A motor's position sensor has to be turned to its zero at assembly and then clamped. Three identical clamps do this; design one.

- The sensor's round flange is 52.4 mm across and stands 3 mm above the floor it is sunk into. Behind the flange its body is 48 mm across.
- An M3 thread in the floor, 34 mm from the sensor's axis, takes the screw. The floor is flat and clear to 9.5 mm round that screw.
- Steady vibration, up to 110 °C, dry air.
- The sensor weighs 170 g, and almost no torque acts on it.
- The fitter works from one side and can't see underneath.
- 6,000 a year.

A finger-shaped clamp would have to be aimed at the sensor while its screw is tightened. A round stepped washer works in any position, and a lathe makes it from bar in one go. Free-cutting steel suits that; zinc plating protects it.

The foot is 15 mm across and clears the sensor's flange by 0.3 mm. The rim above it is 19 mm across and 2 mm thick. It laps 1.7 mm over the flange and stays 0.5 mm off the sensor's body.

The foot is 2.85 mm high, 0.15 mm less than the flange stands proud. When the M3 screw is tightened, the claw tips onto the far edge of its foot and presses the flange down. The lever arms are about 7.5 and 7.8 mm, so a little under half of the screw's force reaches the sensor. With the screw slack, the sensor turns freely for zeroing.

The model, in CadQuery:

```python
"""Resolver claw."""

import cadquery as cq

RESOLVER_FLANGE_T = 6
RESOLVER_SEAT_DEPTH = 3
CLAW_D = 19
CLAW_FOOT_D = 15
CLAW_T = 2
CLAW_PINCH = 0.15  # a claw's foot is this much too short, so that it rocks on its heel and its rim squeezes the resolver
CLAW_FOOT_H = RESOLVER_FLANGE_T - RESOLVER_SEAT_DEPTH - CLAW_PINCH
CLEARANCE = {3: 3.4, 4: 4.5, 5: 5.5, 6: 6.6, 8: 9}

bore, top = CLEARANCE[3] / 2, CLAW_FOOT_H + CLAW_T

result = (
    cq.Workplane("XY")
    .circle(CLAW_FOOT_D / 2)
    .circle(bore)
    .extrude(CLAW_FOOT_H)
    .union(
        cq.Workplane("XY")
        .workplane(offset=CLAW_FOOT_H)
        .circle(CLAW_D / 2)
        .circle(bore)
        .extrude(top - CLAW_FOOT_H)
    )
)
```
